Design the shaft that takes torque from a gearbox inside a robot's hull to the track sprocket outside. Lengths run outward from the hull's middle plane, in mm.

- Gearbox: hollow output, 25 bore, from 120 to 206, with an 8 mm keyway. The shaft may not pass 120.
- Two roller bearings, 30 × 62 × 16, lie at 213 to 229 and 243 to 259. Their inner rings are pressed on, one from each end, and may be backed up to 40 across.
- Sprocket hub: 30 bore, 8 mm keyway, from 259 to 310. A cap with an M10 screw must pull it against the outer bearing.
- Torque 75 N m rated, 150 peak, both ways, at 84 rpm.
- The track pulls across the shaft with up to 5.3 kN, at 295.
- Hub and gearbox must come off for service.
- 40 a year.

Bending governs. The track's 5.3 kN acts 44 mm outside the middle of the outer bearing: 233 N m, or 88 MPa in a 30 mm section, and it reverses with every turn. 42CrMo4 bears that with a good margin for the shoulders and keyseats.

The shaft is turned from both ends, which suits its steps. A 36 mm collar between the bearings backs up both inner rings. Their seats are ground to 30.01 mm for a light press. Outside them the shaft drops to 29.95 mm so that the hub slides on, and inside to 24.98 mm for the gearbox. There 150 N m gives 49 MPa in the plain section.

Both keyseats take the same 8 × 7 × 40 key, 4 mm deep. The outer one starts 5 mm beyond the bearing. The shaft ends at 309, 1 mm inside the hub, so the cap presses on the hub and not on the shaft. The M10 thread is 21 mm deep. Blackening protects the steel without changing the fits.

CAD program (FreeCAD, mm):

```python
"""Drive shaft."""

import FreeCAD as App
import Part
from FreeCAD import Vector

PITCH = {3: 0.5, 4: 0.7, 5: 0.8, 6: 1, 8: 1.25, 10: 1.5, 12: 1.75, 16: 2}
SHAFT_PRESS = 0.01
SLIDE = 0.05
HULL_Y = 215
HULL_SIDE_T = 8
HULL_IN = HULL_Y - HULL_SIDE_T
NUP206 = (30, 62, 16)
DRIVE_BEARINGS = (213, 243)
HUB_START = DRIVE_BEARINGS[1] + NUP206[2]
HUB_END = 310
SHAFT_START, SHAFT_TAIL_D = 130, 25
DRIVE_KEY, DRIVE_KEYS = (8, 7, 40), ((SHAFT_TAIL_D, 165), (NUP206[0], 284))  # DIN 6885 A


def section(corners):
    """Points of a half section given as (diameter, z) or (diameter, z, chamfer) corners."""
    spots, points = [Vector(c[0] / 2, 0, c[1]) for c in corners], []
    for k, (corner, spot) in enumerate(zip(corners, spots)):
        neighbours = (spots[k - 1], spots[(k + 1) % len(spots)]) if len(corner) > 2 else ()
        points += [spot + (other - spot).normalize() * corner[2] for other in neighbours] or [spot]
    return points


def turn(corners):
    """Revolves a half section about the z axis."""
    points = section(corners)
    face = Part.Face(Part.makePolygon(points + points[:1]))
    return face.revolve(Vector(0, 0, 0), Vector(0, 0, 1), 360)


def core(d):
    return {8: 6.8, 12: 10.2}.get(d, d - PITCH[d])


def tapped_end(d, z, way, depth):
    """Half-section corners of a blind thread in the end at z, from the axis to its mouth."""
    bottom = z - way * (depth + 3 * PITCH[d])
    return [(0, bottom), (core(d), bottom), (core(d), z - way * depth), (d, z - way * depth), (d, z)]


def keyseat(d, z, key, depth):
    """A closed keyseat on the +x side of a shaft along z."""
    run, r, x = (key[2] - key[0]) / 2, key[0] / 2, d / 2 - depth
    low, high = z - run, z + run
    edges = [
        Part.LineSegment(Vector(x, r, low), Vector(x, r, high)).toShape(),
        Part.Arc(Vector(x, r, high), Vector(x, 0, high + r), Vector(x, -r, high)).toShape(),
        Part.LineSegment(Vector(x, -r, high), Vector(x, -r, low)).toShape(),
        Part.Arc(Vector(x, -r, low), Vector(x, 0, low - r), Vector(x, r, low)).toShape(),
    ]
    return Part.Face(Part.Wire(edges)).extrude(Vector(d - x, 0, 0))


def make_drive_shaft():
    d, tail, end = NUP206[0] + SHAFT_PRESS, SHAFT_TAIL_D - 0.02, HUB_END - 1
    first, second = DRIVE_BEARINGS[0] + NUP206[2], DRIVE_BEARINGS[1]
    shaft = turn([(0, SHAFT_START), (tail, SHAFT_START, 1), (tail, HULL_IN), (d, HULL_IN, 1), (d, first), (36, first), (36, second), (d, second),
                  (d, HUB_START), (NUP206[0] - SLIDE, HUB_START + 1), (NUP206[0] - SLIDE, end, 1), *tapped_end(10, end, 1, 21)[::-1]])
    for seat, z in DRIVE_KEYS:
        shaft = shaft.cut(keyseat(seat, z, DRIVE_KEY, 4))
    return shaft


result = make_drive_shaft()
Part.show(result)
```
